A pin on a moving head drops into the sprocket holes of component tape, and the head then drags the tape sideways. This part holds the pin's guide under the head. Datum: the left of two M3 threads in the lower edge of a 6 mm upright plate, at mid-thickness.

- Second thread: 12 mm to the right.
- Pin axis: 17 mm left and 17 mm ahead, upright.
- Guide: 12 mm outside, pressed in, with a 15 mm shoulder on top. Allow at least 6 mm of grip.
- Side load: 10 N, 44.5 mm below the plate's lower edge.
- A nozzle slide comes down 1 mm below that edge. It occupies the space from 11 mm ahead and from 4.5 mm right of the datum.
- At the end of travel a post stands 12 mm left of the pin axis.
- 300 a year.

The guide needs a square, accurate bore, so this is a milled plate of aluminium 6061-T6 with a reamed 12 mm hole. The guide's shoulder bears on top. The plate is 7 mm thick, and below the bore's 0.4 mm lead-in the press fit has 6.6 mm of grip.

The side load gives 10 N x 44.5 mm = 445 N mm. Two screws 12 mm apart take it with about 37 N each, which M3 carries easily.

The outline is an L. A tongue 10 mm wide runs under the upright plate and ends 6 mm ahead of the screws, 5 mm short of the descending slide. Only at the left does the plate reach forward to the pin. There 2.5 mm of metal remains round the bore: the edge is 8.5 mm from the pin's axis, 3.5 mm clear of the post. The inner corner has a 4.5 mm radius for the cutter, and the plate is anodised.

The model, in build123d:

```python
"""Pin plate. Its top face is at z = 0; x points right, y back and z up. The left screw, the brief's datum, is at (-26, -49, 0)."""

import math
from build123d import *

UP = (0, 0, 1)
DOWN = (0, 0, -1)
RIGHT = (1, 0, 0)
BACK = (0, 1, 0)
CUT = Mode.SUBTRACT
CLEAR = {2: 2.4, 2.5: 2.9, 3: 3.4, 4: 4.5, 5: 5.5}
PLATE_Y = -46
PLATE_T = 6
PIN_AT, PIN_PLATE_T, PIN_SCREWS = (-43, -66), 7, (-26, -14)
GUIDE_D = 12


def outline(corners):
    """A sketch through corners (u, v) or (u, v, radius)."""
    points, runs = [Vector(c[0], c[1]) for c in corners], []
    for k, (p, corner) in enumerate(zip(points, corners)):
        if len(corner) > 2 and corner[2]:
            a, b = (points[k - 1] - p).normalized(), (points[(k + 1) % len(points)] - p).normalized()
            half = math.acos(a.dot(b)) / 2
            back = corner[2] / math.tan(half)
            runs.append((p + a * back, p + (a + b).normalized() * corner[2] * (1 / math.sin(half) - 1), p + b * back))
        else:
            runs.append((p,))
    with BuildSketch() as sketch:
        with BuildLine():
            for run, following in zip(runs, runs[1:] + runs[:1]):
                if len(run) == 3:
                    ThreePointArc(*run)
                if (following[0] - run[-1]).length > 1e-6:
                    Line(run[-1], following[0])
        make_face()
    return sketch.sketch


def prism(sketch, axis, a, b, mode=Mode.ADD):
    """Extrudes a sketch from a to b along an axis; it is drawn in (y, z), (x, z) or (x, y)."""
    plane, way = {"X": (Plane.YZ.offset(a), RIGHT), "Y": (Plane.XZ.offset(-a), BACK), "Z": (Plane.XY.offset(a), UP)}[axis]
    extrude(plane * sketch, amount=b - a, dir=way, mode=mode)


def turned(profile, spots=((0, 0, 0),), way=UP, mode=Mode.ADD):
    """Revolves a profile of (diameter, distance along way) at each spot."""
    body = revolve(Plane.XZ * outline([(c[0] / 2, *c[1:]) for c in profile]), Axis.Z, mode=Mode.PRIVATE)
    with Locations(*[Location(Plane(spot, z_dir=way)) for spot in spots]):
        add(body, mode=mode)


def boss(d, length, spots=((0, 0, 0),), way=UP, mode=Mode.ADD):
    with Locations(*[Location(Plane(spot, z_dir=way)) for spot in spots]):
        Cylinder(d / 2, length, align=(Align.CENTER, Align.CENTER, Align.MIN), mode=mode)


def holes(d, depth, spots=((0, 0, 0),), way=UP):
    boss(d, depth, spots, way, CUT)


def ream_stock(d):
    return 0.1 if d < 10 else 0.2 if d < 14 else 0.4


def reamed(d, depth, spots, way, blind=False, lead=0.4):
    """H7 holes with a lead-in; the drill of a blind one goes 1 further."""
    core = d - ream_stock(d)
    floor = [(core, depth), (core, depth + 1), (0, depth + 1 + 0.3 * core)] if blind else [(0, depth)]
    turned([(0, 0), (d + 2 * lead, 0), (d, lead), (d, depth), *floor], spots, way, CUT)


(x, y), back, r = PIN_AT, PLATE_Y + 1, GUIDE_D / 2 + 2.5
with BuildPart() as p:
    prism(outline([(x - r, y - r, 6), (x + r, y - r, 6), (x + r, back - 10, 4.5), (-9.5, back - 10, 2), (-9.5, back, 2), (x - r, back, 6)]), "Z", -PIN_PLATE_T, 0)
    reamed(GUIDE_D, PIN_PLATE_T, [(x, y, 0)], DOWN)
    holes(CLEAR[3], PIN_PLATE_T, [(u, PLATE_Y - PLATE_T / 2, 0) for u in PIN_SCREWS], DOWN)

result = p.part
```
